This lid closes a steering servo's gear room and fastens the servo in the car. Millimetres from the centre of its rim, z up.
- Rim 31 x 16.5. The case below has a lip 0.6 high, 1.3 inside that outline, and 1.2 pegs, 3 high, at (-1.7, 6.7), (4.7, -6.7).
- Screws 1.6 at (±13.5, ±6.25), up to z 4.7.
- Car's bushes: 4.3 at (±19, ±4); mounting face z 2.
- Output shaft 5, x -7.3: bearing 9 x 2.5 from z 7.2, 110 N. Horn above z 11.5, pulled 45 N at z 14.9.
- Pins 1.5 at x 1.3 and 1.2 at x 8.05, up to z 8.8; their gears end at z 6.9 and float 0.2.
- Clear wheels: 14.12 across at x -7.3, z 1.7 to 5; 11.2 at x 1.3, up to z 6.9; 11.16 at x 8.05, z 0.55 to 1.25.
- Stop the output at ±95°: a 1.5 pin at radius 5, up to z 6.7, toward -x at centre, pushes 90 N.
- Label 6.6 x 11.5 at x 7.15.
- 50,000 yearly.

The horn's pull enters at the bearing and leaves at the bushes, so ears and bearing seat belong in one piece. I mould it in PA6-GF30.

The pull acts 12.9 mm above the ears: 45 x 12.9 / 8 / 2 = 36 N at each hole. On ears 2.2 mm thick that bends the root to about 21 MPa. A blend and a small gusset stiffen the root.

The output wheel nearly fills the width. I hollow the walls round it, which leaves just under 1 mm. Higher up, a vault makes room for the bearing boss and two pin bosses, tied together by a rib.

Two ribs stop the output. Each has a rounded seat for the pin and a buttress behind it, because 90 N would bend a bare 1.2 mm rib sideways.

The peg sockets are hexagons, whose flats crush where a peg is full. The pin holes have 0.02 mm of play and a lead-in. They start at z 7.1, so the lid finds the pegs first and then the pins.

The part in FreeCAD (millimetres):

```python
"""Top case. Origin: the middle of the rim. Heights named *_Z are measured from the servo's bottom face, 19.5 below the rim."""

import math
import FreeCAD as App
import Part
from FreeCAD import Vector

CASE_L, CASE_W, CASE_H = 31, 16.5, 29.6
CORNER_R, DRAFT = 0.7, 0.6
TOP_SEAM_Z = 19.5
SHOULDER_Z = 28.4
PLINTH_Z = 28.9
SEAM_BREAK, RIM_R, EDGE_R, FOOT_R, BLEND_R = 0.1, 0.2, 0.25, 0.4, 0.6
PLINTH_INSET, DECK_INSET, DECK_END_X = 0.45, 0.7, 12.8
RINGS = ((10.7, 0.25), (9.2, 0.3))  # diameter and height of the two rings round the shaft
RING_Z = CASE_H + sum(height for _, height in RINGS)
SHAFT_HOLE_D = 5.2
LABEL_X, RECESS_L, RECESS_W, RECESS_DEPTH = 7.15, 7.1, 12, 0.2
EAR_SPAN, EAR_W, EAR_Z, EAR_T, EAR_ROOT_R = 42.5, 15, 21.5, 2.2, 0.7
EAR_HOLE_D, EAR_PITCH_X, EAR_PITCH_Y, EAR_SLOT = 4.3, 38, 8, 1.6  # for the rubber mounting bushes of RC servos
GUSSET_L, GUSSET_H, GUSSET_T = 2, 1.5, 1
SCREW_X = 13.5
SCREW_Y = 6.25
WALL = 1.2
RIB = 0.9
CORE_R = 0.5
ROOT_R = 0.3
COLUMN_R = 1.75
PILOT_D = 1.4
PILOT_DEPTH = 7.9
DOWELS = [(-1.7, 6.7), (4.7, -6.7)]  # two pegs of the gear deck locate the top case, and enter it before the pins do
DOWEL_D = 1.2
DOWEL_BOSS_D = 3
FIT, LEAD_IN = 0.05, 0.3
PRESS, PUSH = 0.02, 0.02  # interference of moulded seats, play of push fits


class Teeth:
    def __init__(self, count, module, angle, shift, backlash):
        self.count, self.module, self.angle = count, module, angle
        self.shift, self.backlash = shift, backlash


FINE, COARSE = 0.3, 0.4  # modules; the first three stages take the finest hob
SLOW_SHIFT = 0.35
PINION_LASH = 0.015
WHEEL_LASH = 0.035
TOPPING = 0.25  # modules off the diameter of each pinion, which leaves its teeth a land
SECOND_PINION, THIRD_WHEEL = Teeth(9, FINE, 25, SLOW_SHIFT, PINION_LASH), Teeth(36, FINE, 25, -SLOW_SHIFT, WHEEL_LASH)
THIRD_PINION, OUTPUT_WHEEL = Teeth(9, COARSE, 25, SLOW_SHIFT, PINION_LASH), Teeth(34, COARSE, 25, -SLOW_SHIFT, WHEEL_LASH)


def centres(pinion, wheel):
    return pinion.module * ((pinion.count + wheel.count) / 2 + pinion.shift + wheel.shift)


OUTPUT_X = -7.3
CENTRE_X = OUTPUT_X + centres(THIRD_PINION, OUTPUT_WHEEL)
SECOND_X = CENTRE_X + centres(SECOND_PINION, THIRD_WHEEL)
END_PLAY, PASSING, TIP_GAP = 0.2, 0.45, 0.15
FIRST_FACE, SECOND_FACE, THIRD_FACE, OUTPUT_FACE = 0.6, 0.7, 1.45, 3.3
FIRST_Z = 19
SECOND_Z = FIRST_Z + FIRST_FACE + PASSING
OUTPUT_Z = SECOND_Z + SECOND_FACE + PASSING
THIRD_Z = OUTPUT_Z + OUTPUT_FACE + PASSING
STACK_Z = THIRD_Z + THIRD_FACE  # top of the second and third gears
CENTRE_PIN_D = 1.5
SECOND_PIN_D = 1.2
PIN_TOP_Z = 28.3
PIN_ROOM = 0.3
PIN_BOSS_D = 3.3
BEARING_D = 9
BEARING_W = 2.5
RING_WALL = 0.55
SEAT_WALL = 0.8
RELIEF = 0.1
UPPER_Z = 26.7
STOP_D = 1.5
STOP_R = 5
TRAVEL = 95
STOP_RIB, STOP_SEAT, BUTTRESS_L, BUTTRESS_W = 1.2, 0.25, 2.4, 1.4  # each stop rib has a seat for the pin and a buttress behind it
STOP_RIB_R = BEARING_D / 2 + RELIEF  # the upper bearing passes between the ribs
CEILING_Z, VAULT_Z, VAULT_R = 27.4, 28.4, 6.4  # inside of the top case
UP = Vector(0, 0, 1)


def tip_d(teeth):
    return teeth.module * (teeth.count + 2 + 2 * teeth.shift - (TOPPING if teeth.count < 12 else 0))


def grid(pitch_x, pitch_y):
    return [(x, y) for x in (-pitch_x / 2, pitch_x / 2) for y in (-pitch_y / 2, pitch_y / 2)]


def rounded_edges(z, corners):
    """The edges of a right-angled outline, from corners given as (x, y, radius). The last edge closes it."""
    edges = []
    for i, (x, y, radius) in enumerate(corners):
        next_x, next_y, next_radius = corners[(i + 1) % len(corners)]
        point, following = Vector(x, y, z), Vector(next_x, next_y, z)
        back = (Vector(corners[i - 1][0], corners[i - 1][1], z) - point).normalize()
        ahead = (following - point).normalize()
        if radius > 0:
            middle = point + (back + ahead) * (radius * (1 - math.sqrt(0.5)))
            edges.append(Part.Arc(point + back * radius, middle, point + ahead * radius).toShape())
        edges.append(Part.LineSegment(point + ahead * radius, following - ahead * next_radius).toShape())
    return edges


def rounded_rectangle(z, length, width, radius, inset=0):
    x, y, r = length / 2 - inset, width / 2 - inset, radius - inset
    return Part.Wire(rounded_edges(z, [(x, -y, r), (x, y, r), (-x, y, r), (-x, -y, r)]))


def room_outline(z, inset=0):
    """The inside of the case, between the walls and the four screw columns."""
    x, y = CASE_L / 2 - WALL - inset, CASE_W / 2 - WALL - inset
    column, core = COLUMN_R + inset, CORE_R - inset
    column_x, column_y = SCREW_X - column, SCREW_Y - column
    return Part.Wire(rounded_edges(z, [
        (x, column_y, core), (column_x, column_y, column), (column_x, y, core),
        (-column_x, y, core), (-column_x, column_y, column), (-x, column_y, core),
        (-x, -column_y, core), (-column_x, -column_y, column), (-column_x, -y, core),
        (column_x, -y, core), (column_x, -column_y, column), (x, -column_y, core),
    ]))


def deck_outline(z, radius, end_x, corner, inset=0):
    """Round about the output shaft, square at the motor end."""
    r, end, c = radius - inset, end_x - inset, max(corner - inset, 0)
    edges = rounded_edges(z, [(OUTPUT_X, -r, 0), (end, -r, c), (end, r, c), (OUTPUT_X, r, 0)])
    edges[-1] = Part.Arc(Vector(OUTPUT_X, r, z), Vector(OUTPUT_X - r, 0, z), Vector(OUTPUT_X, -r, z)).toShape()
    return Part.Wire(edges)


def dowel_outline(z, x, y, inset=0):
    """A circle, cut off flat inside the wall of the case."""
    side = math.copysign(1, y)
    r, flat = DOWEL_BOSS_D / 2 - inset, (CASE_W - WALL) / 2 - inset
    half = math.sqrt(r**2 - (flat - abs(y)) ** 2)
    start, end = Vector(x - half, side * flat, z), Vector(x + half, side * flat, z)
    return Part.Wire([
        Part.Arc(start, Vector(x, y - side * r, z), end).toShape(),
        Part.LineSegment(end, start).toShape(),
    ])


def tapered(outline, sizes, z, height, angle):
    """It narrows from the outline at z to the far end; a negative height goes down."""
    inset = abs(height) * math.tan(math.radians(angle))
    return Part.makeLoft([outline(z, *sizes), outline(z + height, *sizes, inset=inset)], True, True)


def round_top(block, radius):
    top = max(v.Z for v in block.Vertexes)
    return block.makeFillet(radius, [e for e in block.Edges if e.CenterOfMass.z > top - 1e-4])


def bore_with_lead_in(d, depth, lead_in=LEAD_IN):
    """A hole from z = 0 upward, with a chamfer at its mouth."""
    r = d / 2
    section = Part.makePolygon([
        Vector(0, 0, 0), Vector(r + lead_in, 0, 0), Vector(r, 0, lead_in), Vector(r, 0, depth), Vector(0, 0, depth),
        Vector(0, 0, 0),
    ])
    return Part.Face(section).revolve(Vector(0, 0, 0), UP, 360)


def ear_hole():
    """A mounting hole from z = 0 downward, with a rounded rim."""
    r = EAR_HOLE_D / 2
    line = Part.makePolygon([
        Vector(r + RIM_R, 0, 0), Vector(0, 0, 0), Vector(0, 0, -EAR_T), Vector(r, 0, -EAR_T), Vector(r, 0, -RIM_R),
    ])
    middle = RIM_R * (1 - math.sqrt(0.5))
    rim = Part.Arc(Vector(r, 0, -RIM_R), Vector(r + middle, 0, -middle), Vector(r + RIM_R, 0, 0)).toShape()
    return Part.Face(Part.Wire(line.Edges + [rim])).revolve(Vector(0, 0, 0), UP, 360)


shoulder, plinth, deck, ring, ear, ceiling, vault, bearing, stack, pin_top, ribs = (z - TOP_SEAM_Z for z in (
    SHOULDER_Z, PLINTH_Z, CASE_H, RING_Z, EAR_Z, CEILING_Z, VAULT_Z, UPPER_Z, STACK_Z + END_PLAY, PIN_TOP_Z + PIN_ROOM,
    THIRD_Z))

wall_x, top = CASE_L / 2 - SEAM_BREAK, ear + EAR_T
ears = round_top(tapered(rounded_rectangle, (EAR_SPAN, EAR_W, FOOT_R), ear, EAR_T, 2 * DRAFT), EDGE_R)
for x, y in grid(EAR_PITCH_X, EAR_PITCH_Y):
    ears = ears.cut(ear_hole().translated(Vector(x, y, top)))
for x, y in grid(EAR_SPAN, EAR_PITCH_Y):  # each hole is open toward the tip of its ear
    ears = ears.cut(Part.makeBox(EAR_HOLE_D, EAR_SLOT, EAR_T, Vector(x - EAR_HOLE_D / 2, y - EAR_SLOT / 2, ear)))
blends = []
for length, height, width in ((EAR_ROOT_R, EAR_ROOT_R, EAR_W - 2 * FOOT_R), (GUSSET_L, GUSSET_H, GUSSET_T)):
    # the blend along each ear's root, then the gusset between its holes
    corner = Vector(wall_x, -width / 2, top)
    foot, head = corner + Vector(length, 0, 0), corner + Vector(0, 0, height)
    middle = (foot + head) * 0.5 - Vector(height, 0, length).normalize() * (EAR_ROOT_R / 4)
    section = Part.Wire([
        Part.LineSegment(head, corner).toShape(),
        Part.LineSegment(corner, foot).toShape(),
        Part.Arc(foot, middle, head).toShape(),
    ])
    blend = Part.Face(section).extrude(Vector(0, width, 0))
    blends += [blend, blend.mirror(Vector(0, 0, 0), Vector(1, 0, 0))]
ears = ears.multiFuse(blends).removeSplitter()

case = round_top(tapered(rounded_rectangle, (CASE_L, CASE_W, CORNER_R), 0, shoulder, DRAFT), EDGE_R)
plinth_outline = deck_outline(shoulder, CASE_W / 2 - PLINTH_INSET, CASE_L / 2 - PLINTH_INSET, FOOT_R)
steps = [
    round_top(Part.Face(plinth_outline).extrude(UP * (plinth - shoulder)), EDGE_R / 2),
    round_top(tapered(deck_outline, (CASE_W / 2 - DECK_INSET, DECK_END_X, 0), plinth, deck - plinth, 45), BLEND_R),
]
level = deck
for diameter, height in RINGS:
    steps.append(round_top(Part.makeCylinder(diameter / 2, height, Vector(OUTPUT_X, 0, level)), SEAM_BREAK))
    level += height
for step in steps:
    case = case.fuse(step).removeSplitter()
# label recess
recess = Part.Face(rounded_rectangle(deck - RECESS_DEPTH, RECESS_L, RECESS_W, LEAD_IN)).extrude(UP * RECESS_DEPTH)
case = case.cut(recess.translated(Vector(LABEL_X, 0, 0)))
case = case.fuse(ears).removeSplitter()

# Gear room, with a vault under the deck
case = case.cut(round_top(tapered(room_outline, (), 0, ceiling, DRAFT), ROOT_R))
wheel_r = tip_d(OUTPUT_WHEEL) / 2 + TIP_GAP + FIT  # the walls are hollowed for the output wheel
case = case.cut(Part.makeCone(wheel_r, wheel_r - ribs * math.tan(math.radians(DRAFT)), ribs, Vector(OUTPUT_X, 0, 0)))
case = case.cut(tapered(deck_outline, (VAULT_R, SCREW_X - COLUMN_R - LEAD_IN, 1), ceiling, vault - ceiling, 5))
case = case.removeSplitter()
# bosses for the dowels
bosses = [tapered(dowel_outline, dowel, vault, -vault, DRAFT) for dowel in DOWELS]
bosses.append(Part.makeCylinder(BEARING_D / 2 + SEAT_WALL, vault - bearing, Vector(OUTPUT_X, 0, bearing)))
# pin bosses, tied to the bearing boss by a rib
for x in (CENTRE_X, SECOND_X):
    bosses.append(Part.makeCylinder(PIN_BOSS_D / 2, vault - stack, Vector(x, 0, stack)))
bosses.append(Part.makeBox(SECOND_X - OUTPUT_X, RIB, vault - ceiling, Vector(OUTPUT_X, -RIB / 2, ceiling)))
for boss in bosses:
    case = case.fuse(boss).removeSplitter()
# seat of the upper bearing; its shoulder bears on the outer ring only
seat = Vector(OUTPUT_X, 0, bearing)
case = case.cut(bore_with_lead_in(BEARING_D - PRESS, BEARING_W).translated(seat))
case = case.cut(Part.makeCylinder(BEARING_D / 2 - RING_WALL, BEARING_W + RELIEF, seat))  # relieved over the inner ring
case = case.cut(Part.makeCylinder(SHAFT_HOLE_D / 2, ring - bearing, seat))
# the two ribs that the stop pin meets
stop_y = STOP_SEAT - STOP_D / 2
stop = Part.makeBox(
    CASE_W / 2 - STOP_RIB_R - WALL / 2, STOP_RIB, vault - ribs, Vector(STOP_RIB_R, stop_y - STOP_RIB, ribs))
stop = stop.fuse(Part.makeBox(BUTTRESS_W, BUTTRESS_L, vault - ribs, Vector(STOP_RIB_R, stop_y - BUTTRESS_L, ribs)))
stop = stop.removeSplitter().cut(Part.makeCylinder(STOP_D / 2 + FIT, vault - ribs, Vector(STOP_R, FIT, ribs)))
other_stop = stop.mirror(Vector(0, 0, 0), Vector(0, 1, 0))
stop.Placement = App.Placement(Vector(OUTPUT_X, 0, 0), App.Rotation(UP, 180 - TRAVEL))
other_stop.Placement = App.Placement(Vector(OUTPUT_X, 0, 0), App.Rotation(UP, TRAVEL - 180))
case = case.fuse(stop).fuse(other_stop).removeSplitter()
for x, d in ((CENTRE_X, CENTRE_PIN_D), (SECOND_X, SECOND_PIN_D)):
    case = case.cut(bore_with_lead_in(d + PUSH, pin_top - stack).translated(Vector(x, 0, stack)))
hexagon_r = DOWEL_D / 2 / math.cos(math.pi / 6)
for x, y in DOWELS:
    corners = [
        Vector(x + hexagon_r * math.cos(i * math.pi / 3), y + hexagon_r * math.sin(i * math.pi / 3), 0) for i in range(6)
    ]
    case = case.cut(Part.Face(Part.makePolygon(corners + corners[:1])).extrude(UP * ceiling))
    case = case.cut(Part.makeCone(DOWEL_D / 2 + LEAD_IN, 0, DOWEL_D / 2 + LEAD_IN, Vector(x, y, 0)))
for x, y in grid(2 * SCREW_X, 2 * SCREW_Y):
    case = case.cut(bore_with_lead_in(PILOT_D, PILOT_DEPTH).translated(Vector(x, y, 0)))

result = case.removeSplitter()
Part.show(result)
```
